A scissor lift table has three pivots where a pair of inner arms turns on a through shaft. At each pivot one part ties the pair together and carries the shaft.

- Distances are from the table's middle plane, the same on both sides. The inner arms are 10 or 15 mm thick and centred at 90 mm. The outer arms, which sit on the shaft, have their inner faces at 123 mm and must not rub on this part.
- The eyes of the inner arms are 54 mm across. Leave at least 6 mm of eye all round.
- The shaft is 24.9 mm in diameter. It turns in two dry lined bushes, 28 mm outside and 20 mm long, which need H7 seats.
- Each outer arm puts up to 19 kN on its end of the shaft. One and a half times that must bend nothing.
- Dry indoor use, about ten lifts a day, no greasing.
- 6,000 a year.

The arms need a rigid tie and the shaft needs two bearings, so one tube does both. It is sawn from 40 x 7 mm S355 tube, which welds well to the arms and leaves 7 mm of eye round it.

At 244 mm long it ends 1 mm short of each outer arm. The bushes sit at its very ends, close to the arms that load them. With 19 kN at the middle of a bush, 17 mm outside a 10 mm arm, bending is 19,000 x 17 / 5,160 mm³ = 63 MPa. Half as much again is still far below yield. The bush itself sees 19,000 / (25 x 20) = 38 MPa.

Each 28 mm seat is 20 mm deep and leaves a 6 mm wall. It stops 4.5 mm outside the face of the thicker arm, clear of the weld. The seats are reamed after welding, since the heat would pull them out of line. Between them the 26 mm bore stays as stock and lets the shaft through. The frame is powder coated with the seats plugged, since a coat in them would keep the bushes out.

The part in FreeCAD (millimetres):

```python
"""Cross tube, along z from one end; the table's middle plane is at z = TUBE_L / 2."""

from math import radians, tan
import FreeCAD as App
import Part
from FreeCAD import Vector

WELD_PLAY = 2
LARGE_BUSH = 28
LARGE_BUSH_L = 20
JIG_DRILL_POINT = tan(radians(31)) / 2
INSIDE = 123
TUBE_D = 40
TUBE_BORE = 26
TUBE_L = 2 * INSIDE - WELD_PLAY


def tube(d, bore, length):
    return Part.makeCylinder(d / 2, length).cut(Part.makeCylinder(bore / 2, length))


d = TUBE_D
bore = TUBE_BORE
length = TUBE_L
seat = LARGE_BUSH
seat_l = LARGE_BUSH_L

piece = tube(d, bore, length)
for end, inward in ((Vector(0, 0, 0), Vector(0, 0, 1)), (Vector(0, 0, length), Vector(0, 0, -1))):
    piece = piece.cut(Part.makeCylinder(seat / 2, seat_l, end, inward))
    piece = piece.cut(Part.makeCone(seat / 2, 0, seat * JIG_DRILL_POINT, end + inward * seat_l, inward))

result = piece
Part.show(result)
```
